- Stands on a robot's turret and holds two things: the fixed end of a levelling rod, and the outer trunnion of a spring balancer.
- Coordinates: X from the waist axis, Y from the base's foot, Z outward from the mounting face.
- Mounting: M16 threads at (-125, 364), (135, 364), (-30, 420), (232, 478); 12 mm dowels at (-128, 418), (180, 425).
- Trunnion housing at (368, 720): 95 mm spigot, four M8 on a 130 circle, seat at Z 35.
- Rod pin at (178, 1051): 35 mm, 30 deep, its lug's face at Z -32; an M16 screw from behind. The rod's eye, 104 across, swings from Z -30 to 20.
- The balancer swings behind the post, out to Z -11, and to Z -9 in a boss round its trunnion. Its barrel, 216 across, points from the trunnion toward -X and tilts up to 20° either way.
- On the front, at Z 32: a conduit clamp on M6 threads at (275, 462) and (275, 538), a bracket on M6 threads at (-65, 438) and (-5, 445), and a name plate on four M3 threads at X 171 and 269, Y 567 and 613.
- Loads: 7 kN from the rod, 6.5 kN at the trunnion.
- 200 a year; no metal moulds.

The post is a tall flat plate with bosses on both faces, so it is sand cast lying flat. Where the rod bends it hardest, a little above the foot, it is about 265 mm wide and 28 thick. The rod's 7 kN acts 496 mm higher: 3.5 kN m over 328 cm³ is about 11 MPa, and the offset of the rod adds some 6. The trunnion's 6.5 kN, 210 mm from the middle of that section, adds up to 4, which makes 21. Grey iron carries that, and is stiff and cheap to cast.

The plate's back is at Z 4, 15 mm clear of the balancer and 13 of the boss round its trunnion. The rod's eye runs in the same layer as the plate, so the plate ends in a scoop round it, and the pin's lug stands behind, 48 mm thick. That takes the 30 mm pin seat, a floor and a recess for the screw's washer. The lug reaches into the balancer's layer, but the barrel passes about 30 mm below it.

The foot is milled first and everything else is measured from it. Dowel holes are reamed in a jig shared with the turret, so a post can be changed without refitting. Threads in the front take a conduit clamp, a bracket and a name plate.

CAD program (build123d, mm):

```python
"""Post. X and Y are the brief's; Z counts from the waist axis, so the mounting face, the brief's Z 0, is at 275 here."""

from collections import namedtuple
from functools import cache, partial
from math import acos, atan2, cos, degrees, dist, radians, sin, tan
from build123d import *

def polar(centre, r, angle):
    return (centre[0] + r * cos(radians(angle)), centre[1] + r * sin(radians(angle)))


def tangent(a, b):
    """The angle of the normal of the line that runs counter-clockwise from circle a (x, y, r) to circle b."""
    return degrees(atan2(b[1] - a[1], b[0] - a[0]) - acos((a[2] - b[2]) / dist(a[:2], b[:2])))


def ring(d, count, start=0, centre=(0, 0)):
    return [polar(centre, d / 2, start + 360 * k / count) for k in range(count)]


def grid(us, vs):
    return [(u, v) for u in us for v in vs]


def both(size, middle=0):
    return (middle - size, middle + size)


Cut = namedtuple("Cut", "kind side at d top bottom inner fine deep turn", defaults=[0, 0, 0, 0])
faced, flat, bored, stub, sunk, slotted, drilled, tapped, reamed, countersunk, threaded = (partial(Cut, kind) for kind in ("face", "flat", "bore", "stub", "sink", "slot", "drill", "tap", "ream", "countersink", "thread"))
O = (0, 0)
PITCH = {3: 0.5, 4: 0.7, 5: 0.8, 6: 1, 8: 1.25, 10: 1.5, 12: 1.75, 16: 2, 20: 2.5}
TAP_DRILL = {3: 2.5, 4: 3.3, 5: 4.2, 6: 5, 8: 6.8, 10: 8.5, 12: 10.2, 16: 14, 20: 17.5}
CLEAR = {3: 3.4, 4: 4.5, 5: 5.5, 6: 6.6, 8: 9, 10: 11, 12: 13.5, 16: 17.5, 20: 22}
DRAFT, STOCK, LEAD = 1.5, 3, 1  # castings: draft, machining stock; lead-in chamfer of every seat
JIG_HOLE = 9  # for the screws that hold a large casting on the machine's table
FREE = 0.03
DOWEL_ROOM, DOWEL_LEAD = 1, 0.5  # of a slot for a dowel: room each way, and lead-in; the post has none, for both its dowel holes are round
SHOULDER_AT = (-450, 710)
REAR_CRANK = polar(O, 715, 28.5)
POST_PIN = (SHOULDER_AT[0] + REAR_CRANK[0], SHOULDER_AT[1] + REAR_CRANK[1])
TRUNNION = (368, 720)
JOURNAL = 35
PIN_SEAT = 30
PIN_GRIP = 46
PIVOT_WASHER = (17, 45, 6)  # DIN 6340; the pins' screws are tightened to 150 N m, 55 kN, which this washer, and a spacer between the lug and the rod's bearing, spread to under 50 MPa
EYE_R = 52


def lug_cuts(side, centre, face, back):
    """A lug that carries a rod's pin on this side, and the pin's screw and washer from behind."""
    out, other = int(side[0] + "1"), "+-"[side[0] == "+"] + side[1]
    return [bored(side, [centre], JOURNAL, face, face - out * PIN_SEAT), drilled(side, [centre], CLEAR[16], face - out * PIN_SEAT, back), sunk(other, [centre], PIVOT_WASHER[1] + 2, back, face - out * PIN_GRIP)]


CLAMP_PITCH = 76


def clamp_holes(centres):
    return [(x, y + v) for x, y in centres for v in both(CLAMP_PITCH / 2)]


BALANCER_Z = 154
STUB_FROM = 118
HOUSING_D, HOUSING_FLANGE, HOUSING_L = 95, 160, 38
HOUSING_SCREWS = ring(130, 4, 70)
HOUSING_SEAT = STUB_FROM + HOUSING_L
POST_SEAT, POST_BACK, POST_FRONT, POST_LUG, LUG_T = 275, 279, 307, 243, 48
POST_SCREWS = [(-125, 364), (135, 364), (-30, 420), (232, 478)]
POST_DOWELS = [(-128, 418), (180, 425)]  # one jig reams post and turret
POST_HOLE = (265, 690)
POST_CLAMP = (275, 500)
BRACKET_SCREWS = [(-65, 438), (-5, 445)]
NAME_PLATE_AT = (220, 590)
NAME_PLATE_SCREWS = grid(both(49, NAME_PLATE_AT[0]), both(23, NAME_PLATE_AT[1]))


def trunnion_cuts(side, seat, inside):
    out = int(side[0] + "1")
    return [faced(side, [TRUNNION], HOUSING_FLANGE + 10, seat + out * STOCK, seat, 80), bored(side, [TRUNNION], HOUSING_D, seat, inside, 84), tapped(side, [(TRUNNION[0] + u, TRUNNION[1] + out * v) for u, v in HOUSING_SCREWS], 8, seat, seat - out * 16)]


POST_SCREW_SEAT = POST_SEAT + 16
POST_CUTS = [
    flat("-Z", [(-170, 325), (320, 520)], 0, POST_SEAT - STOCK, POST_SEAT),
    reamed("-Z", POST_DOWELS, 12 + FREE, POST_SEAT - STOCK, POST_FRONT + 1),
    faced("+Z", [POST_PIN], 112, POST_LUG + STOCK, POST_LUG),
    *lug_cuts("+Z", POST_PIN, POST_LUG, POST_LUG - LUG_T),
    *trunnion_cuts("+Z", BALANCER_Z + HOUSING_SEAT, POST_BACK - 1),
    sunk("+Z", POST_SCREWS, 26, POST_FRONT + 6, POST_SCREW_SEAT),
    drilled("+Z", POST_SCREWS, CLEAR[16], POST_SCREW_SEAT, POST_SEAT - STOCK),
    drilled("+Z", [POST_HOLE], JIG_HOLE, POST_FRONT, POST_BACK),
    tapped("+Z", clamp_holes([POST_CLAMP]) + BRACKET_SCREWS, 6, POST_FRONT, POST_FRONT - 12),
    tapped("+Z", NAME_PLATE_SCREWS, 3, POST_FRONT, POST_FRONT - 7),
]


def belt(*wheels):
    """The outline that runs counter-clockwise round circles (x, y, r); a negative r is a hollow."""
    with BuildSketch() as sketch:
        if len(wheels) == 1:
            with Locations(wheels[0][:2]):
                Circle(wheels[0][2])
        else:
            pairs = list(zip(wheels, wheels[1:] + wheels[:1]))
            normals = [tangent(a, b) for a, b in pairs]
            with BuildLine():
                for (a, b), come, go in zip(pairs, normals[-1:] + normals, normals):
                    sweep = (go - come) % 360 - 360 * (a[2] < 0)
                    if a[2]:
                        ThreePointArc(polar(a, a[2], come), polar(a, a[2], come + sweep / 2), polar(a, a[2], go))
                    Line(polar(a, a[2], go), polar(b, b[2], go))
            make_face()
    return sketch.sketch


def polygon(*corners, r=0):
    """A polygon of corners (x, y) or (x, y, radius)."""
    area = sum(a[0] * b[1] - a[1] * b[0] for a, b in zip(corners, corners[1:] + corners[:1]))
    with BuildSketch() as sketch:
        Polygon(*[c[:2] for c in corners][:: 1 if area > 0 else -1], align=None)
        for c in corners:
            if radius := c[2] if len(c) > 2 else r:
                fillet(sketch.vertices().sort_by_distance((*c[:2], 0))[0], radius)
    return sketch.sketch


def box(x0, y0, x1, y1, r=0):
    return polygon((x0, y0), (x1, y0), (x1, y1), (x0, y1), r=r)


def centred(size, at=O, r=0):
    return box(at[0] - size[0] / 2, at[1] - size[1] / 2, at[0] + size[0] / 2, at[1] + size[1] / 2, r)


def disc(at, r):
    return belt((*at, r))


def dowel_slot(r):
    return belt(*[(x, 0, r) for x in both(DOWEL_ROOM)])


def pad(outline, z0, z1, edge=0, draft=DRAFT, windows=(), mode=Mode.ADD):
    """A drafted pad from z0 up or down to z1, with windows through it and its far edges rounded."""
    height = abs(z1 - z0)
    with BuildPart() as feature:
        extrude(outline, height, taper=draft)
        for window in windows:
            pad(window, height, 0, draft=draft, mode=Mode.SUBTRACT)
        if edge:
            fillet(feature.faces().sort_by(Axis.Z)[-1].edges(), edge)
    add((feature.part if z1 > z0 else feature.part.mirror(Plane.XY)).moved(Pos(0, 0, z0)), mode=mode)


pocket = partial(pad, mode=Mode.SUBTRACT)


def blend(part, r):
    """Rounds the inside corners where the last feature meets the rest."""
    fillet(part.edges(Select.NEW).filter_by(lambda edge: edge.is_interior), r)


def prism(outline, z0, z1, plane=Plane.XY, mode=Mode.ADD):
    extrude(plane.offset(z0) * outline, z1 - z0, dir=plane.z_dir, mode=mode)


def spin(corners, places=(Location(),), mode=Mode.ADD, r=0):
    """A section of corners (radius, height), revolved about the Z of each place."""
    with BuildPart() as feature:
        revolve(Plane.XZ * polygon(*corners, r=r), Axis.Z)
    add([feature.part.moved(place) for place in places], mode=mode)


def sleeve(inner, outer, z0, z1, places=(Location(),), mode=Mode.ADD):
    spin([(inner / 2, z0), (outer / 2, z0), (outer / 2, z1), (inner / 2, z1)], places, mode)


def on(side, at=O, level=0):
    """A place on a face that looks to this side: Z points out of it."""
    point = list(at)
    point.insert("XYZ".index(side[1]), level)
    return Pos(*point) * {"+Z": Rot(), "-Z": Rot(180, 0, 0), "+Y": Rot(-90, 0, 0), "-Y": Rot(90, 0, 0), "+X": Rot(0, 90, 0), "-X": Rot(0, -90, 0)}[side]


def pitch_of(cut):
    return cut.fine or PITCH[cut.d]


def drill_depth(cut):
    """How deep the drill goes at full diameter before a tap or reamer."""
    return cut.deep or abs(cut.top - cut.bottom) + (3 * pitch_of(cut) if cut.kind == "tap" else 0.5 if cut.kind == "ream" else 0)


def drill_size(cut):
    if cut.kind == "tap":
        return round(cut.d - cut.fine, 1) if cut.fine else TAP_DRILL[cut.d]
    return round(cut.d - (0.2 if cut.d < 13 else 0.5), 1) if cut.kind == "ream" else cut.d


def point_of(d):
    return d / 2 / tan(radians(59))


def cut_section(cut):
    """Half the section of a round feature, from its mouth down."""
    r, depth = cut.d / 2, abs(cut.top - cut.bottom)
    if cut.kind in ("tap", "ream", "drill"):
        core, deep = drill_size(cut) / 2, drill_depth(cut)
        return [(0, 1), (r, 1), (r, -depth), *[(core, -depth)] * (core < r), *[(core, -deep)] * (deep > depth), (0, -deep - point_of(2 * core))]
    if cut.kind == "bore":
        return [(0, 1), (r + LEAD, 1), (r + LEAD, 0), (r, -LEAD), (r, -depth), (0, -depth)]
    if cut.kind == "stub":
        return [(r - LEAD, 1), (cut.inner / 2, 1), (cut.inner / 2, -depth), (r, -depth), (r, -LEAD), (r - LEAD, 0)]
    if cut.kind == "countersink":
        return [(0, 0), (r, 0), (0, -depth)]
    return [(0, 1), (r, 1), (r, -depth), (0, -depth)]


def cut_room(cut):
    """What a feature takes away, at each of its places."""
    r, depth, places = cut.d / 2, abs(cut.top - cut.bottom), cut.at
    with BuildPart() as room:
        if cut.kind == "flat":
            (u0, v0), (u1, v1) = cut.at
            places = [((u0 + u1) / 2, (v0 + v1) / 2)]
            prism(centred((abs(u1 - u0), abs(v1 - v0))[:: -1 if cut.side[1] == "X" else 1], r=9), -depth, 1)
        elif cut.kind == "slot":
            prism(dowel_slot(r), -depth, 0)
            extrude(dowel_slot(r + DOWEL_LEAD), -DOWEL_LEAD, taper=45)
        else:
            spin(cut_section(cut))
    return [room.part.moved(Rot(0, 0, cut.turn) * on(cut.side, at, cut.top)) for at in places]


def machine(cuts):
    """Faces, seats and holes, cut into the piece that is being built."""
    if cuts:
        add([room for cut in cuts for room in cut_room(cut)], mode=Mode.SUBTRACT)


def cored(body, core):
    with BuildPart() as part:
        add(body)
        add(core, mode=Mode.SUBTRACT)
    return part.part


@cache
def post_body():
    px, py = POST_PIN
    with BuildPart() as part:
        pad(belt((-147, 348, 10), (228, 350, 12), (*TRUNNION, 90), (272, 1012, 9), (px, py, -EYE_R - 10), (134, 985, 9), (5, 620, -120), (-147, 440, 10)), POST_BACK, POST_FRONT, 6)
        pad(polygon((-150, 343), (230, 343), (297, 458), (258, 499), (195, 499), (70, 442), (-150, 439), r=10), POST_BACK + 2, POST_SEAT - STOCK)
        pad(belt((138, 957, 12), (312, 925, 12), (px, py, EYE_R)), POST_BACK, POST_LUG - LUG_T, 6)
        pad(disc(TRUNNION, HOUSING_FLANGE / 2 + 2), POST_FRONT - 5, BALANCER_Z + HOUSING_SEAT + STOCK)
        blend(part, 4)
        for at in POST_SCREWS[:2]:
            pad(centred((52, 46), (at[0], at[1] + 2), 6), POST_FRONT - 8, POST_FRONT + 6, 2)
            blend(part, 3)
        pocket(box(-88, 325, 98, 372, 6), POST_FRONT + 1, POST_FRONT - 12, 3)
        pocket(polygon((160, 915), (232, 920), (288, 948), (268, 986), (222, 970), (160, 968), r=9), POST_FRONT + 1, POST_BACK + 4, 4)
    return part.part


@cache
def post_core():
    """The scoop for the rod's eye, and the trunnion's hole."""
    px, py = POST_PIN
    with BuildPart() as part:
        pad(belt((px, py, EYE_R + 9), (px + 95, py + 5, 40), (px, py + 40, EYE_R + 9), (px - 60, py - 15, 35)), POST_BACK, POST_LUG + STOCK)
        sleeve(0, 84, POST_BACK - 25, POST_FRONT + 30, [Pos(*TRUNNION)])
    return part.part


casting = cored(post_body(), post_core())
cuts = POST_CUTS

with BuildPart() as part:
    add(casting)
    machine(cuts)

result = part.part
```
